Needed: 120 connecting rods a year, two for each robot. They carry the nod from a servo in the head to the neck.

The rod's two pivots are 36 mm apart. At each end sits a ball bearing, 3 × 7 × 3 mm, clamped by its inner ring on a screw. The rod has 5.5 mm of room along the pivot axes, from 0.5 mm behind the bearing's rear face to 2 mm beyond its front one. Its twin runs parallel in the same plane; at one end of travel their centrelines come within 10 mm of each other, so one rod's end passes the other's middle.

Each rod pushes or pulls with up to 100 N. The motion is slow and the room dry.

The load runs straight from pivot to pivot, so the rod is a flat bar with two eyes. I print it lying down in PLA: the layers then run along the pull, and it needs no support.

It is as thick as the bearings, 3 mm, which keeps it inside its room. The bar is 5 mm wide. The weakest section lies through an eye and bears 100 / ((10.5 − 7) × 3) = 10 MPa. Pushing is the harder case, as the thin bar could buckle sideways; with a modulus of 3,000 MPa that takes about π² × 3,000 × 11.25 / 36² = 257 N.

The eyes are 10.5 mm across, which leaves 1.8 mm of wall round each bearing. Eye and neighbouring bar together need 5.25 + 2.5 = 7.75 mm of the 10 between the rods. Radii of 6 mm lead from bar to eye. The seats go right through and are reamed to 6.96 mm, so that the bearings hold by their press fit.

CAD program (build123d, mm):

```python
"""Neck rod."""

from build123d import *

LEAD = 0.4  # lead-in chamfer
B683 = (3, 7, 3)
PRESS = 0.04
NECK_ROD = 36
ROD_T = 3
ROD_W = 5
ROD_EYE = 10.5
CUT = Mode.SUBTRACT
ON_BASE = (Align.CENTER, Align.CENTER, Align.MIN)
WAYS = {"X": Vector(1, 0, 0), "Y": Vector(0, 1, 0), "Z": Vector(0, 0, 1)}
CENTRE = [(0, 0)]


def level(axis, at):
    return Plane.XZ.offset(-at) if axis == "Y" else {"X": Plane.YZ, "Z": Plane.XY}[axis].offset(at)


def facing(axis, at, spot=(0, 0), side=1):
    """A place on that level whose Z points along the axis, or against it."""
    plane = level(axis, at)
    return Location(Plane(plane.from_local_coords(spot), x_dir=plane.x_dir, z_dir=WAYS[axis] * side))


def sign(value):
    return 1 if value > 0 else -1


def boss(axis, start, end, diameter, spots=CENTRE, mode=Mode.ADD):
    with Locations(*[facing(axis, start, spot, sign(end - start)) for spot in spots]):
        Cylinder(diameter / 2, abs(end - start), align=ON_BASE, mode=mode)


def drill(axis, start, end, diameter, spots=CENTRE):
    boss(axis, start, end, diameter, spots, CUT)


def seat(axis, mouth, floor, diameter, spots=CENTRE):
    """A bore with a lead-in at its mouth."""
    drill(axis, mouth, floor, diameter, spots)
    with Locations(*[facing(axis, mouth, spot, sign(floor - mouth)) for spot in spots]):
        Cone(diameter / 2 + LEAD, diameter / 2, LEAD, align=ON_BASE, mode=CUT)


eyes = [(0, 0), (NECK_ROD, 0)]
with BuildPart() as link:
    with BuildSketch() as shape:
        with Locations(*eyes):
            Circle(ROD_EYE / 2)
        with Locations((NECK_ROD / 2, 0)):
            Rectangle(NECK_ROD, ROD_W)
        fillet([v for v in shape.vertices() if abs(abs(v.Y) - ROD_W / 2) < 0.01], 6)
    extrude(amount=ROD_T)
    seat("Z", ROD_T, 0, B683[1] - PRESS, eyes)

result = link.part
```
